Job: end a lift cylinder's stroke at exactly 120 mm, inside the cylinder. One per truck, 200 a year.

The barrel's bore is 55 mm and the piston rod 40 mm. With the ram fully down, the piston's upper face lies 209.15 mm below the gland's inner face. That face is flat from 45 to 60 mm diameter; the piston's is flat out to 52.6 mm.

If the pump runs on at the end of the stroke, its relief valve lets the ram push with 30.9 kN. The rod side is drained, not pressurised: leak oil must still reach a 3 mm hole in the barrel wall, 54 mm below the gland's face, in every position. Everything in there is wet with hydraulic oil.

Subtracting the stroke from the free space gives the length: 209.15 - 120 = 89.15 mm. A loose sleeve round the rod does the job. It rests on the piston, rises with it and meets the gland.

It is sawn a little too long from bright S235 tube, 52 mm outside and 42 mm inside. Both ends are then faced square to the length and deburred: a saw alone can miss it by some tenths, and a burr that breaks off in the cylinder can score its bush and seals. The gap is 1 mm round the rod and 1.5 mm to the bore, so it can touch the rod, with which it travels, but not the bore. The outer gap also lets leak oil pass to the drain hole when the sleeve stands in front of it.

At 30.9 kN the 5 mm wall carries 42 MPa. The gland touches only the ring from 45 to 52 mm, which bears 58 MPa, well under the steel's yield. The oil protects it, so it gets no coating.

CAD program (FreeCAD, mm):

```python
"""Stop tube."""

import FreeCAD as App
import Part
from FreeCAD import Vector

LIFT = 120
RAM_D = 40
BARREL_BORE = 55
BARREL_Z1 = 928
O_RING_SEAT = 1.15
PISTON_Z = 676
PISTON_H = 44

STOP_TUBE_L = BARREL_Z1 + O_RING_SEAT - PISTON_Z - PISTON_H - LIFT
d = BARREL_BORE - 3
inside = RAM_D + 2
length = STOP_TUBE_L

tube = Part.makeCylinder(d / 2, length)
bore = Part.makeCylinder(inside / 2, length)

result = tube.cut(bore)
Part.show(result)
```
